A crossed roller bearing's inner ring sits on a fixed steel tube and must be held down against a lifting load that acts like 7.5 kN spread round the ring. With the ring's top face as zero, its bore is 60 mm and its face is free out to 69.7 mm, where a seal begins; the tube ends 2 mm lower, has a 40 mm bore for cables, and offers twelve M4 threads, 9.5 mm deep, on a 49.5 mm circle. Tolerances can put the bearing face 0.375 mm lower, and a ring with a 78 mm bore turns round the outside. 1,000 are needed a year, for dry indoor use.

The clamp must always land on the bearing and never on the tube. Its 59.96 mm spigot enters the bearing bore by 1.5 mm and stops 0.5 mm above the tube. That gap covers the 0.375 mm of tolerance and about 0.12 mm of dishing.

Twelve M4 screws at 2 N m give up to 30 kN, four times the lifting load. They pull about 7 mm inside the line of contact and so roll the ring: 30,000 × 7/(2π) = 33,000 N mm. At the screw holes I estimate up to 480 MPa. Plain C45 would yield there, so the ring is 42CrMo4 at 30 HRC, turned from tube and blackened.

It is 66.5 mm across, short of the seal and 5.75 mm clear of the turning ring. The heads are sunk 4.4 mm. Their counterbores leave 0.75 mm of wall at the cable bore, and 0.45 mm at its chamfered edge.

The part in build123d (millimetres):

```python
"""Clamp ring, the right way up; the bearing's top face, zero in the brief, is at z = 113 here."""

from math import cos, dist, radians, sin
from build123d import *

EDGE = 0.3
PILOT_PLAY = 0.04
CLEARANCE = {3: 3.4, 4: 4.5, 5: 5.5}
COUNTERBORE = {3: (6, 3.4), 4: (8, 4.4), 5: (10, 5.4)}  # diameter and depth for ISO 4762 heads
BORE = 40
BEARING_ID = 60
BEARING_W = 13
BEARING_Z = 100
BEARING_TOP = BEARING_Z + BEARING_W
CLAMP_GAP = 0.5
TUBE_TOP = 111
CLAMP_D, CLAMP_TOP, CLAMP_PCD, CLAMP_ANGLE = 66.5, 120, 49.5, 10.5
BOX_ANGLE = 45
CLAMP_FOOT = TUBE_TOP + CLAMP_GAP
CLAMP_SECTION = [
    (BORE, CLAMP_FOOT, EDGE), (BEARING_ID - PILOT_PLAY, CLAMP_FOOT, EDGE), (BEARING_ID - PILOT_PLAY, BEARING_TOP),
    (CLAMP_D, BEARING_TOP, EDGE), (CLAMP_D, CLAMP_TOP, EDGE), (BORE, CLAMP_TOP, EDGE)]


def polar(r, angle):
    return r * cos(radians(angle)), r * sin(radians(angle))


def circle_of(pcd, count, first=0):
    return [polar(pcd / 2, first + 360 * k / count) for k in range(count)]


CLAMP_HOLES = circle_of(CLAMP_PCD, 12, CLAMP_ANGLE - BOX_ANGLE)


def corners(section):
    """A section as (radius, height) points, with its chamfers cut."""
    plain = [(p[0] / 2, p[1]) for p in section]
    points = []
    for k, (here, given) in enumerate(zip(plain, section)):
        if len(given) == 2:
            points.append(here)
            continue
        for other in (plain[k - 1], plain[(k + 1) % len(plain)]):
            share = given[2] / dist(here, other)
            points.append(tuple(a + (b - a) * share for a, b in zip(here, other)))
    return points


def half_section(section):
    with BuildSketch(Plane.XZ) as sketch:
        with BuildLine():
            Polyline(corners(section), close=True)
        make_face()
    return sketch.sketch


def on_top(z, points):
    return [Location((x, y, z)) for x, y in points]


with BuildPart() as ring:
    revolve(half_section(CLAMP_SECTION))
    with Locations(on_top(CLAMP_TOP, CLAMP_HOLES)):
        CounterBoreHole(CLEARANCE[4] / 2, COUNTERBORE[4][0] / 2, COUNTERBORE[4][1], CLAMP_TOP - TUBE_TOP)

result = ring.part
```
